A carriage with four cuvettes slides 45 mm along a pair of these parts, 35 mm apart, inside a spectrophotometer's sample chamber. Each spans the 112 mm between two steel walls 1.5 mm thick: an M3 screw that reaches 5 mm past the front wall's inner face holds one end there, and the other end must be free to slide in a 6.1 mm hole in the rear wall. The carriage has one 6.0 mm bore that guides and one 6.4 mm bore that only keeps it level, a sprung ball midway between the two pushes it up with as much as 12 N, water and ethanol may be spilt on them, and at two per instrument 4,000 are needed a year.

The carriage needs a smooth, straight track that survives spills. Stainless 303 resists water and ethanol and turns easily; both ends are faced, the front one is tapped, and the rod is ground centreless to an even diameter.

At 5.92 mm it has 0.08 mm of play in the carriage's 6.0 mm bore and 0.18 mm in the rear wall. The length of 115 mm covers the 112 mm span, the wall, and 1.5 mm beyond it, so the free end can't drop out if the walls stand slightly further apart.

The ball loads each rod with 12 / 2 = 6 N, and at mid-span that gives 6 × 112 / 4 / 20.4 = 8 MPa. The rod bends by about 0.015 mm there, too little to disturb the cuvettes' height.

The front end has an M3 thread in a hole 8 mm deep, 3 mm more than the screw reaches. Chamfers of 0.3 mm lead both ends through the bores without scraping them.

CAD program (FreeCAD, mm):

```python
"""Guide rod."""

import FreeCAD as App
import Part
from FreeCAD import Vector

DOWN = Vector(0, 0, -1)

CHAMBER = (91, 115, 67.5)
GUIDE_D = 6
GUIDE_L, GUIDE_PLAY = CHAMBER[1], 0.08  # screwed to the front wall, and free to slide in the rear one


def bore(point, way, d, depth):
    """A hole from a point on a face that looks the given way, into the part, with its drill's point."""
    inward = way * -1
    hole = Part.makeCylinder(d / 2, depth, point, inward)
    tip = Part.makeCone(d / 2, 0, 0.3 * d, point + inward * depth, inward)
    return hole.fuse(tip)


rod = Part.makeCylinder((GUIDE_D - GUIDE_PLAY) / 2, GUIDE_L)
rod = rod.makeChamfer(0.3, [e for e in rod.Edges if isinstance(e.Curve, Part.Circle)])
rod = rod.cut(bore(Vector(0, 0, 0), DOWN, 3, 8))

result = rod
Part.show(result)
```
